Requirements for a cover over the belt drive on the side of a mulching head. It keeps hands and cuttings off the belt, and comes off for a belt change.

Datum: the lower shaft's axis, forward/up, and the outer face of the head's side plate.
- Lower pulley on the datum; the belt's outer radius is 85 mm.
- Upper pulley 200 back and 175 up; belt radius 75 mm.
- The shafts' end bolts stand 101 mm out from the plate.
- A sprung tensioner has its base, 64 mm across, at −234/+80 and its wheel, about 96 mm across, at −170/+24; the wheel swings 12° each way about the base.
- Two posts, 103 mm long with M8 threads, stand at −320/+230 and −98/−78.
- The belt warms up in work.
- Branches brush along the outside.

Quantity: 120 a year.

A tray with its open side to the plate does the job in one piece. It is laser-cut from 2 mm mild steel and folded: one face with eight straight sides, each with a rim bent toward the head. The corners stay as narrow open seams, so there is nothing to weld.

The eight-sided outline follows the two pulleys and the tensioner, and passes about 8 mm outside the belt's straight upper run. The face sits on the posts, 103 mm out, which leaves 2 mm over the shafts' end bolts. The rims stop 1 mm short of the plate, so the posts and not the rims take the clamping. Two M8 bolts free the cover.

Three slots, 8 mm wide, let warm air out by the upper pulley. The lower two are kept short, so that no finger reaches that shaft's turning end bolt: the bolt's head is only 4 mm behind the cover's outer face (105 − 101), and ISO 13857 asks for 20 mm behind a slot this wide. The pulley's hub, 53 mm across, stands 87 mm out from the plate and so is only 18 mm behind. Both slots therefore end 40 mm back from that shaft's axis, and are 64 mm long overall. The hub's edge is then 15 mm to the side of the nearer slot as well as 18 mm behind it, which makes 23 mm in a straight line; the pulley's rim, which stays under them, is 23 mm behind.

The part in CadQuery (millimetres):

```python
"""Belt cover, in the machine's coordinates: x to its right, y forward, z up.

The lower shaft's axis is at y = 960, z = 170; the outer face of the head's side plate is at x = -532."""

import math
import cadquery as cq

CLEAR = {3: 3.4, 4: 4.5, 6: 6.6, 8: 9, 10: 11, 12: 13.5}  # clearance holes, ISO 273 medium
SEAM, RELIEF = 0.6, 1  # open corner between two flanges; how far a bend stops short of its neighbour

HEAD_X = 520
HEAD_T = 12
HEAD_OUT = HEAD_X + HEAD_T
COVER_X, COVER_T = -637, 2
BELT_COVER = [(612, 286), (612, 418), (735, 474), (1052, 218), (1052, 125), (1000, 78), (850, 78), (735, 130)]
COVER_POSTS = [(640, 400), (862, 92)]
COVER_SLOTS = [(700, 405, 80), (688, 370, 56), (688, 335, 56)]  # the lower two end 40 behind the upper shaft's axis, out of a finger's reach of its bolt and hub

inner = -HEAD_OUT - 1
radius = 2  # inside the bends
outer = radius + COVER_T
depth = inner - COVER_X

# Outer plate, up to the bends
outside = cq.Workplane("YZ", origin=(COVER_X, 0, 0))
cover = outside.polyline(BELT_COVER).close().offset2D(-outer).extrude(COVER_T)

# Each edge's direction, and the tangent of half the turn at its first corner
ways = [cq.Vector(0, b[0] - a[0], b[1] - a[1]) for a, b in zip(BELT_COVER, BELT_COVER[1:] + BELT_COVER[:1])]
leans = [math.tan(ways[i - 1].getAngle(way) / 2) for i, way in enumerate(ways)]

# A flange and its bend along each edge, drawn in section: x into the cover's depth, y towards its middle
mid = math.sqrt(0.5)
for corner, way, lean, next_lean in zip(BELT_COVER, ways, leans, leans[1:] + leans[:1]):
    section = cq.Workplane(cq.Plane(origin=(COVER_X, *corner), xDir=(1, 0, 0), normal=way))

    start = COVER_T * lean + SEAM / 2
    end = way.Length - COVER_T * next_lean - SEAM / 2
    flange = (
        section.workplane(offset=start)
        .moveTo(outer, 0)
        .lineTo(depth, 0)
        .lineTo(depth, COVER_T)
        .lineTo(outer, COVER_T)
        .close()
        .extrude(end - start)
    )

    start = outer * lean + RELIEF
    end = way.Length - outer * next_lean - RELIEF
    bend = (
        section.workplane(offset=start)
        .moveTo(0, outer)
        .threePointArc((outer - outer * mid, outer - outer * mid), (outer, 0))
        .lineTo(outer, COVER_T)
        .threePointArc((outer - radius * mid, outer - radius * mid), (COVER_T, outer))
        .close()
        .extrude(end - start)
    )
    cover = cover.union(bend).union(flange)

cover = cover.cut(outside.pushPoints(COVER_POSTS).circle(CLEAR[8] / 2).extrude(COVER_T))
for y, z, length in COVER_SLOTS:
    cover = cover.cut(outside.pushPoints([(y, z)]).slot2D(length + 8, 8).extrude(COVER_T))

result = cover
```
